- Job: closes the lower end of a machine stand's leg and carries a swivel castor.
- Above it: a square steel tube, 44.45 mm outside with a 6.35 mm wall. Its centre lies 0.4 mm to one side of the castor's axis.
- Below it: a castor with an M12 stem 25 mm long and a round top flange of 44 mm.
- Load: up to 1.1 kN, when a 220 kg machine rocks on two castors. The wheel trails the stem by 30 mm.
- Room: stay inside the 50.8 mm square of the outer leg above.
- Sewing-room floor, dry, rolled now and then.
- 240 a year.

The plate has to pass the castor's load into the tube and hold its thread. Mild steel S235 welds to the steel tube, and a laser cuts the blank without tooling.

It is 50 mm square, which keeps it inside the 50.8 mm outline. With the tube 0.4 mm off centre, a ledge of at least 2.4 mm remains all round for the weld.

The castor's 44 mm flange reaches under the tube's wall, whose opening is only 31.8 mm, so the vertical load goes almost straight up. The trailing wheel adds 1.1 kN × 30 mm = 33 N m, which the stem and flange take together. For that the plate is 9.5 mm thick and gives the M12 thread 9.5/1.75 = 5.4 turns. The rest of the stem stands free inside the tube.

The corners are rounded to 5 mm, and the plate is powder-coated with the leg.

CAD program (CadQuery, mm):

```python
"""Castor plate.

z points up. The origin lies on the machine's table top: the castor's axis stands at x -828, y -130, and the plate's underside at z -800.
"""

import cadquery as cq

T10 = 9.53
TABLE_H = 900  # set from 850 to 1150 by the holes in the inner legs
LEG_X, LEG_Y = (-828, 334), (-130, 445)
CASTOR_H = 100
CASTOR_Z = CASTOR_H - TABLE_H

plate = (
    cq.Workplane("XY", origin=(LEG_X[0], LEG_Y[0], CASTOR_Z))
    .rect(50, 50)
    .extrude(T10)
    .edges("|Z")
    .fillet(5)
    .faces(">Z")
    .workplane(origin=(LEG_X[0], LEG_Y[0], CASTOR_Z + T10))
    .hole(12)  # M12 castor stem
)

result = plate
```
